This is the straight member between a drone's folding joint and its front motor pod. All positions are measured inward from the rotor's axis, where the member ends.

- The pod clamps the last 38 mm in a 25 mm bore. A 4.6 mm peg enters from above at 14 mm.
- A removable propeller guard clamps on the same 25 mm diameter, with 4.6 mm pegs from above at 45 and 83 mm.
- At 234 mm it meets the shoulder of the joint. A bonded spigot, 22.8 mm in diameter, reaches 28 mm into it from there. A 2.5 mm drive pin enters from below, 9 mm outboard of the shoulder.
- The motor's wires run through the inside.

Load: 55 N upward at the rotor's axis. Surroundings: rain and cleaning spray. Keep it light and cheap; we need 120 a year.

The clamps fix the outside at 25 mm and the spigot suits a 23 mm bore, which leaves 0.2 mm on the diameter for adhesive. That gives a 1 mm wall. Sawn 7075-T6 tube does this with no tooling, and its holes are drilled in a jig. The burrs are then taken off inside and out, since they would foul the spigot and cut the wires. Bare 7075-T6 pits in cleaning spray, so the tube is anodised inside and out before it is painted.

The length is 234 mm. At the drive pin's hole the bending is 55 N × 225 mm = 12.4 N m. With about 405 mm³ of section modulus left there, the stress is 31 MPa. Even three times that at the hole's edge is far below the alloy's yield. The free end rises only about 0.6 mm.

Three 5 mm holes on top take the pegs with 0.4 mm of play, so the clamps grip the tube and the pegs only key it. The 2.5 mm hole is on the opposite side. Each hole goes through one wall only. The piece weighs about 50 g.

CAD program (CadQuery, mm):

```python
"""Front arm tube: z runs outward from the joint's shoulder to the rotor's axis, and +x is up."""

import cadquery as cq

TUBE_WALL = 1
PEG_HOLE = 5
ARM_D = 25
FRONT_REACH = 316
CLOCK_PIN = 2.5
FRONT_CLOCK = 9
TUBE_START = 82
POD_PEG_X = -14
GUARD_RINGS = (-83, -45)


def make_tube(d, length):
    return cq.Workplane("XY").circle(d / 2).circle(d / 2 - TUBE_WALL).extrude(length)


FRONT_TUBE = (FRONT_REACH - TUBE_START, (POD_PEG_X, *GUARD_RINGS), FRONT_CLOCK)


def make_arm_tube(length, pegs, clock):
    peg_holes = (
        cq.Workplane("YZ")
        .pushPoints([(0, length + from_end) for from_end in pegs])
        .circle(PEG_HOLE / 2)
        .extrude(ARM_D)
    )
    clock_hole = cq.Workplane("YZ").center(0, clock).circle(CLOCK_PIN / 2).extrude(-ARM_D)
    return make_tube(ARM_D, length).cut(peg_holes).cut(clock_hole)


result = make_arm_tube(*FRONT_TUBE)
```
